A fitter must lift the fan off a tower cooler after undoing one screw. This part carries the fan, 30,000 a year. Datum: socket centre, base underside, mm.

It rests on the fin stack's top at z = 122. The fins reach y = ±44.5 and from x = -50 to 23. The ten tips of five U-shaped 6 mm pipes stand 4.2 above the fins at x = -27, -17, -6, 6, 17, y = ±27.5. One tip of each pipe is pinched to 3.2 mm, on alternate sides from pipe to pipe; the other keeps its 6 mm through the sheet.

The fan is 92 square, with its rear face at x = 24.5 and its centre at z = 76. Four 4.8 mm screws enter it from behind on an 82.5 square. With its guard it weighs 0.14 kg; 20 g of shock makes 28 N.

The M4 screw stands at (-4, 0) over a post with a 5.8 mm bore. It has a 3 mm neck and must stay with this part when undone. Total width may not pass 105.

The fan hangs in front of the stack and the only support is on top, so I fold one sheet into a top, two side legs and two flanges for the fan. It is 1.2 mm 5052-H32 aluminium from a progressive die.

Ten 6.7 mm holes drop over the pipe tips. These stop the holder from turning, so one screw is enough. At that screw the sheet is drawn into a collar, 5.2 mm in diameter, which gives 2.4 mm of M4 thread. The screw is run through it once, and then its neck hangs free and its thread cannot fall back out.

The legs stand 1.3 mm outside the fins, which makes the part 94 mm wide. They taper from the top towards the fan, and so leave most of the stack's sides uncovered. The flanges end in rounded ears with 5.1 mm holes and 1.8 mm of metal round them. The legs' front edges stop at x = 22.5, which leaves room for a punch between leg and ear.

The part in CadQuery (millimetres):

```python
"""Holder."""

import math

import cadquery as cq

pipe_y = 27.5
pipe_xs = [-27, -17, -6, 6, 17]
pipe_holes = [(x, side * pipe_y) for x in pipe_xs for side in (-1, 1)]
stack_top = 122
shoulder_x = -36.5
tail = [(-50, 20.5, 5), (shoulder_x, 38.5, 5)]
post_x = -4
sheet_t, bend_r = 1.2, 1.2
bend_out = bend_r + sheet_t
fan_size = 92
fan_holes = 82.5
fan_x = 24.5
fan_z = 76
fan_bottom = fan_z - fan_size / 2
fan_corners = [(u * fan_holes / 2, v * fan_holes / 2) for u in (-1, 1) for v in (-1, 1)]
holder_y, holder_top, tip_hole, ear_hole = 47, stack_top + sheet_t, 6.7, 5.1
tongue_x, tongue_y, fold_z = 24.3, 43.5, (41, 110)
ear_r = ear_hole / 2 + 1.5 * sheet_t  # metal round each fan screw
ear_y, ear_in = fan_holes / 2 + ear_r, fan_holes / 2 - ear_r
leg_front = 22.5  # set back so that a punch passes between leg and ear
leg_edge = [(shoulder_x, 116, 1), (9, 100, 12), (9, 70, 30), (17, fan_bottom, 1), (leg_front, fan_bottom, 0.5)]
ear_edge = [(ear_y, ear_y, 4), (ear_in, ear_y, 4), (ear_in, 36, 5), (41.5, 24, 5)]  # y, and height from the fan's axis
flange_edge = [(y, fan_z - h, r) for y, h, r in ear_edge] + [(y, fan_z + h, r) for y, h, r in ear_edge[::-1]]
thread = 4


def outline(corners):
    """A sketch from corners (u, v) or (u, v, radius)."""
    points = [c[:2] for c in corners]
    sketch = cq.Sketch().polygon(points + points[:1])
    for u, v, r in (c for c in corners if len(c) > 2):
        sketch = sketch.reset().vertices(cq.selectors.NearestToPointSelector((u, v, 0))).fillet(r)
    return sketch.reset()


def prism(plane, origin, corners, thickness=sheet_t):
    return cq.Workplane(plane, origin=origin).placeSketch(outline(corners)).extrude(thickness)


def fold(plane, origin, centre, length):
    """A right-angled bend in sheet, about centre."""
    u, v = centre
    c = math.sqrt(0.5)
    return (
        cq.Workplane(plane, origin=origin)
        .moveTo(u + bend_r, v)
        .lineTo(u + bend_out, v)
        .threePointArc((u + c * bend_out, v + c * bend_out), (u, v + bend_out))
        .lineTo(u, v + bend_r)
        .threePointArc((u + c * bend_r, v + c * bend_r), (u + bend_r, v))
        .close()
        .extrude(length)
    )


y, z, x = holder_y - bend_out, holder_top - bend_out, fan_x - bend_out
top = [(tail[0][0], 0), *tail, (shoulder_x, y), (leg_front, y), (leg_front, tongue_y), (tongue_x, tongue_y), (tongue_x, 0)]
leg = [(shoulder_x, z), *leg_edge, (leg_front, fold_z[0]), (x, fold_z[0]), (x, fold_z[1]), (leg_front, fold_z[1]), (leg_front, z)]
flange = [(y, fold_z[0]), (ear_y, fold_z[0]), *flange_edge, (ear_y, fold_z[1]), (y, fold_z[1])]

holder = (
    prism("XY", (0, 0, stack_top), top)
    .union(fold("YZ", (shoulder_x, 0, 0), (y, z), leg_front - shoulder_x))
    .union(prism("XZ", (0, holder_y, 0), leg))
    .union(fold("XY", (0, 0, fold_z[0]), (x, y), fold_z[1] - fold_z[0]))
    .union(prism("YZ", (fan_x - sheet_t, 0, 0), flange))
    .mirror("XZ", union=True)
)
holder = (
    holder.copyWorkplane(cq.Workplane("YZ", origin=(fan_x, 0, fan_z)))
    .pushPoints(fan_corners)
    .circle(ear_hole / 2)
    .cutBlind(-sheet_t)
)
# a tapped collar keeps the top screw captive
collar = cq.Workplane("XY", origin=(post_x, 0, stack_top)).circle((thread + sheet_t) / 2).extrude(-sheet_t)
holder = (
    holder.union(collar)
    .copyWorkplane(cq.Workplane("XY", origin=(0, 0, holder_top)))
    .pushPoints(pipe_holes)
    .hole(tip_hole)
    .copyWorkplane(cq.Workplane("XY", origin=(0, 0, holder_top)))
    .pushPoints([(post_x, 0)])
    .hole(thread)
)

result = holder
```
